- Floor of a box that holds 2 kg of loose M6 nuts (10 across flats, 5.2 high) and feeds them on to a cavity plate.
- Datum: middle of the floor's front edge, at its underside; y runs to the rear.
- The cavity plate butts against the front edge. It is 12 thick, lies on the same two runners, and has eight columns of cavities 23 apart, centred.
- Runners: 24 wide, centred at x ±101, with M4 threads at x ±95, y 40 and 160.
- Box sides: 12 thick, centred at x ±106.5, M4 threads at y 25 and 135. Back wall: from y 188, with M4 screws at x ±60.
- The bay is 226 wide.
- The plate is pressed against the floor with 400 N.
- 300 a year.

Nuts must slide both ways without a step, so the floor is 12 thick like the plate. It measures 225 x 188, which leaves 0.5 mm at each side of the bay.

Seven ribs stand midway between the eight columns, so each lane leads to one. A lane between two ribs is 23 - 4 = 19 wide, room for a nut about 11.5 across its corners. The ribs are 3 high: enough to steer a flat nut of 5.2, while the heap still rolls over them. They start 12 mm behind the front edge, where nuts can still change lanes.

I rout floor and ribs from one thicker laminate board; glued ribs could shake loose into the work.

Four countersunk M4 screws into the runners take the 400 N, 100 N each. The sides are screwed on from below, and the rear edge is tapped for the back wall.

The model, in FreeCAD:

```python
"""Reservoir floor."""

import FreeCAD as App
import Part
from FreeCAD import Vector

UP = Vector(0, 0, 1)
DOWN = Vector(0, 0, -1)
BACK = Vector(0, 1, 0)


def grid(xs, ys):
    return [(x, y) for x in xs for y in ys]


def row(count, pitch, middle=0):
    return [middle + (k - (count - 1) / 2) * pitch for k in range(count)]


PITCH = {3: 0.5, 4: 0.7, 5: 0.8, 6: 1, 8: 1.25, 10: 1.5, 12: 1.75, 16: 2}
TAP_DRILL = {3: 2.5, 4: 3.3, 5: 4.2, 6: 5, 8: 6.8, 10: 8.5, 12: 10.2, 16: 14}
CLEAR = {3: 3.4, 4: 4.5, 5: 5.5, 6: 6.6, 8: 9, 10: 11}
SUNK_HEAD = 2.24  # ISO 10642 head, in diameters
BOARD, BAY_W, SLIDE_PLAY = 12, 226, 0.5  # laminate, and the room between the walls
BOX_W = BAY_W - 2 * SLIDE_PLAY
SIDE_X = (BOX_W - BOARD) / 2
RES_L = 200
RIB_W, RIB_H, RIB_FROM, RIB_TO = 4, 3, 12, 160
RES_HOLES = grid((-95, 95), (40, 160))
RES_SIDE_SCREWS = (25, 135)
RES_BACK_SCREWS = (-60, 60)
FINE = {"d": 12, "depth": 5.4, "x": row(8, 23), "y": row(12, 23), "pin": (4, 2.4, 4.4)}  # cavities for M6 nuts


def level(points, z):
    return [Vector(x, y, z) for x, y in points]


def drilled(at, way, d, depth):
    """A hole's volume, from a face that looks along way."""
    return Part.makeCylinder(d / 2, depth, at, -way)


def tapped(at, way, d, depth):
    """A blind thread, drilled three pitches deeper."""
    return drilled(at, way, d, depth).fuse(drilled(at, way, TAP_DRILL[d], depth + 3 * PITCH[d]))


def sunk(at, way, d, mouth):
    return Part.makeCone(mouth / 2, d / 2, (mouth - d) / 2, at, -way)


def countersunk(at, way, d, depth):
    return drilled(at, way, CLEAR[d], depth).fuse(sunk(at, way, CLEAR[d], SUNK_HEAD * d))


def box_floor(length, side_screws, end_screws):
    """The plain floor without its ribs, from its open front edge at y = 0 to the back wall."""
    board = Part.makeBox(BOX_W, length, BOARD, Vector(-BOX_W / 2, 0, 0))
    holes = [countersunk(p, DOWN, 4, BOARD) for p in level(grid((-SIDE_X, SIDE_X), side_screws), 0)]
    holes += [tapped(Vector(x, length, BOARD / 2), BACK, 4, 10) for x in end_screws]
    return board.cut(holes)


def rib(x):
    """A round-ended rib on top of the board."""
    r = RIB_W / 2
    front, back = RIB_FROM + r, RIB_TO - r
    a = Vector(x + r, front, BOARD)
    b = Vector(x + r, back, BOARD)
    c = Vector(x - r, back, BOARD)
    d = Vector(x - r, front, BOARD)
    outline = Part.Wire([
        Part.LineSegment(a, b).toShape(),
        Part.Arc(b, Vector(x, RIB_TO, BOARD), c).toShape(),
        Part.LineSegment(c, d).toShape(),
        Part.Arc(d, Vector(x, RIB_FROM, BOARD), a).toShape(),
    ])
    return Part.Face(outline).extrude(UP * RIB_H)


cavities = FINE

ribs = [(a + b) / 2 for a, b in zip(cavities["x"], cavities["x"][1:])]
board = box_floor(RES_L - BOARD, RES_SIDE_SCREWS, RES_BACK_SCREWS)
board = board.fuse([rib(x) for x in ribs]).removeSplitter()
board = board.cut([countersunk(p, UP, 4, BOARD) for p in level(RES_HOLES, BOARD)])

result = board.removeSplitter()
Part.show(result)
```
